The suction fan of a robot vacuum cleaner hangs on rubber grommets to keep its hum out of the body, and its exhaust has to be led at least 60 mm past the end of its nozzle, toward the vents in the flank. The nozzle is 20 x 10 mm outside with 1.5 mm corners and a 1 mm wall, and its last 6 mm are free to hold the duct; from the nozzle's end to 57 mm beyond it, the round crown of a fixed housing crosses underneath, 6.9 mm below the nozzle's axis, and must not be touched. The air is filtered and only slightly warm, the fan gives 2,000 Pa at most, and one duct goes into each of 100,000 robots a year.

Since the fan must hang freely, the duct is carried by the nozzle alone and has to be light. It is a single ABS tube, 72 mm long with 1.7 mm walls that thin to 1.1 mm at the socket's mouth, which weighs about 8 g and is bonded on.

The tube widens by 0.6 degrees per side along its length. That lets one long core pull out of the wide end, and slows the air a little. The passage starts at 19.4 x 9.4 mm, larger than the nozzle's 18 x 8 mm bore, so no edge stands in the flow.

The widening would cost the clearance underneath: near the far end of the crown the duct is 7.0 mm deep below its axis, against 6.9 mm available. So the socket is cut at a slant and the duct climbs 1.5 degrees, which keeps it 0.7 mm or more above the housing. The nozzle seats on the socket's slanted floor, 6 mm deep, and that sets the angle.

The duct fits the nozzle upside down just as well, and the slant is too slight to see. It would then dip and run about 1.5 mm into the housing. So the top wall has a notch in its edge at the wide end, 3 mm wide and 2 mm deep. In the gluing jig the duct stands on this end with the notch over a pin, and a guide lets the fan down onto it one way round only. A duct that is put in the wrong way round stands crooked on the pin, and the nozzle can't seat.

The part in OpenSCAD (millimetres):

```openscad
// Exhaust duct, drawn along z from its socket's mouth, with +y up; the nozzle's end lies at z = 6.
//
// NOZZLE_L and EXHAUST are measured along the nozzle from the fan's axis.

$fn = 96;

DRAFT = 0.6;
OUTLET = [20, 10];
NOZZLE_L = 46;
EXHAUST = [40, 112];
EXHAUST_RISE = 1.5;  // the duct climbs from its socket and passes clear over the roller housing, so that the fan hangs on its grommets alone
NOTCH = [3, 2];  // width and depth; it marks the top for the gluing jig

eps = 0.01;

w = OUTLET[0];
h = OUTLET[1];
length = EXHAUST[1] - EXHAUST[0];
socket = NOZZLE_L - EXHAUST[0];

function lean(height, draft = DRAFT) = height * tan(draft);

flare = lean(length - socket);

// The outlet's outline, grown and rounded by r at the height z, drawn from bottom to top and widening upwards by its draft.
module prism(r, grow, z, bottom, top, draft = DRAFT) {
    hull()
        for (x = [-1, 1], y = [-1, 1])
            translate([x * (w / 2 + grow - r), y * (h / 2 + grow - r), bottom])
                cylinder(
                    h = top - bottom,
                    r1 = r + lean(bottom - z, draft),
                    r2 = r + lean(top - z, draft)
                );
}

module notch() {
    size = [NOTCH[0], h / 2];
    low = size - 2 * lean(NOTCH[1]) * [1, 1];
    high = size + 2 * lean(eps) * [1, 1];
    translate([0, h * 3 / 4, length - NOTCH[1]])
        linear_extrude(height = NOTCH[1] + eps, scale = [high[0] / low[0], high[1] / low[1]])
            square(low, center = true);
}

difference() {
    prism(3, flare + 1.4, length, 0, length);
    prism(1.6, flare - 0.3, length, socket - 1, length + eps);
    // the nozzle's end seats on the socket's slanted floor
    rotate([EXHAUST_RISE, 0, 0])
        prism(1.5, 0.05, socket, -1, socket, -(EXHAUST_RISE + DRAFT));
    notch();  // through the top wall only, over the jig's pin
}
```
